The oil cylinder that balances a robot's link pulls on a fixed pin with up to 41 kN, and this is the piece between the two. From the pin's axis, the cylinder's tube (70 mm bore, 85 mm outside) ends 75 mm away, and four M12 tie rods on an 84 mm square run past it. The pin is 40 mm in diameter and takes a bush 44 mm outside and 40 mm long. A round boss on the column surrounds the pin from 35 mm beside the bush's middle, up to 46 mm in radius, and the cylinder swings past it. Air behind the piston must be able to come and go, and a cover needs an M6 thread 55 mm above the pin's line and 62 mm along. Build 400 a year.

Tie rods bring the pull in at four corners and the pin takes it out in the middle, so the form is a square block with an eye behind it. I mill it from one square bar of C45; a welded eye would put a seam in the load's path.

The block is 110 mm square, which leaves 7 mm outside the M12 threads. It starts 48 mm from the pin, so its side clears the column's boss. The tube sits 8 mm deep in its front face.

The eye is 40 mm thick and 72 mm across, with 14 mm of wall round the bush: 41,000 / (2 × 14 × 40) = 37 MPa. The bush carries 41,000 / (40 × 40) = 26 MPa. Ten-millimetre fillets join eye and block along the eye's two 40 mm edges. The pull turns inward most at its two long edges: the tie rods stand 22 mm outside them, and only 6 mm outside the short ones. Left sharp, they would be the place for a crack to start, so each has a 5 mm fillet, which ends 1 mm short of the air hole.

A 4 mm hole, 28 mm off centre, opens the tube's dry end to the air beside the eye.

The model, in CadQuery:

```python
"""Cylinder foot. The pin's axis is y; z runs from it along the cylinder, and x is up."""

import cadquery as cq

LEAD_IN = 0.8
PITCH = {3: 0.5, 4: 0.7, 5: 0.8, 6: 1, 8: 1.25, 10: 1.5, 12: 1.75, 14: 1.5, 16: 2, 18: 1.5, 20: 2.5, 24: 3}
EYE_W = 40
PIN_D = 40
CYLINDER = (70, 85, 75, 410)  # bore, outside, and its ends from the pivot
TIE = 42  # half the square of the tie rods


def corners(a, b):
    return [(a, b), (-a, b), (-a, -b), (a, -b)]


def turned(profile):
    """Revolves (radius, height) corners about z."""
    return cq.Workplane("XZ").polyline(profile).close().revolve(360, (0, 0), (0, 1))


def seat(d, depth):
    """A bore with a lead-in: bored to H7 up to 100 across."""
    return turned([(0, 0), (d / 2 + LEAD_IN, 0), (d / 2, -LEAD_IN), (d / 2, -depth), (0, -depth)])


def drilled(d, depth):
    return turned([(0, 0), (d / 2, 0), (d / 2, -depth), (0, -depth - 0.3 * d)])


def tapped(m, depth):
    pilot, deep = round(m - PITCH[m] + 0.01, 1), depth + 2 * PITCH[m]
    return turned([(0, 0), (m / 2, 0), (m / 2, -depth), (pilot / 2, -depth), (pilot / 2, -deep), (0, -deep - 0.3 * pilot)])


TIE_SPOTS = corners(TIE, TIE)
HOOD_POST = (55, 0, 62)
FOOT_W, FOOT_Z, FOOT_EYE = 110, 48, 72  # the block, where it begins, and the eye behind it
FOOT_FILLET = 5  # along the eye's long edges, just short of the breather
FOOT_TOP = CYLINDER[2] + 8

eye = (
    cq.Workplane("XZ")
    .moveTo(-FOOT_EYE / 2, FOOT_Z)
    .lineTo(-FOOT_EYE / 2, 0)
    .threePointArc((0, -FOOT_EYE / 2), (FOOT_EYE / 2, 0))
    .lineTo(FOOT_EYE / 2, FOOT_Z)
    .close()
    .extrude(EYE_W / 2, both=True)
)
block = cq.Workplane("XY", origin=(0, 0, FOOT_Z)).rect(FOOT_W, FOOT_W).extrude(FOOT_TOP - FOOT_Z)
foot = (
    eye.union(block)
    .edges(cq.selectors.BoxSelector((-FOOT_EYE / 2 - 1, -1, FOOT_Z - 1), (FOOT_EYE / 2 + 1, 1, FOOT_Z + 1)))
    .fillet(10)
)

# The long edges' fillets, built as a solid whose slanted ends run out beside the two larger ones
y = EYE_W / 2
neck = (
    cq.Workplane("YZ")
    .moveTo(y, FOOT_Z - 8)
    .lineTo(y, FOOT_Z - FOOT_FILLET)
    .tangentArcPoint((y + FOOT_FILLET, FOOT_Z), relative=False)
    .lineTo(y + 10, FOOT_Z)
    .lineTo(y + 10, FOOT_Z + 10)
    .lineTo(-y - 10, FOOT_Z + 10)
    .lineTo(-y - 10, FOOT_Z)
    .lineTo(-y - FOOT_FILLET, FOOT_Z)
    .tangentArcPoint((-y, FOOT_Z - FOOT_FILLET), relative=False)
    .lineTo(-y, FOOT_Z - 8)
    .close()
    .extrude(FOOT_W / 2, both=True)
)
ends = [(side * (FOOT_EYE / 2 + u), FOOT_Z - FOOT_FILLET + u) for side, u in ((-1, -5), (1, -5), (1, 20), (-1, 20))]
neck = neck.intersect(cq.Workplane("XZ").polyline(ends).close().extrude(FOOT_W / 2, both=True))
foot = foot.union(neck)

# tube seat
foot = foot.cut(seat(CYLINDER[1], 8).translate((0, 0, FOOT_TOP)))
# tie rods
for spot in TIE_SPOTS:
    foot = foot.cut(tapped(12, 24).translate((*spot, FOOT_TOP)))
# breather
foot = foot.cut(drilled(4, 28).translate((0, 28, CYLINDER[2])))
# bush bore
foot = foot.cut(seat(PIN_D + 4, EYE_W + 1).rotate((0, 0, 0), (1, 0, 0), -90).translate((0, EYE_W / 2, 0)))
# hood spacer
foot = foot.cut(tapped(6, 11).rotate((0, 0, 0), (0, 1, 0), 90).translate(HOOD_POST))

result = foot
```
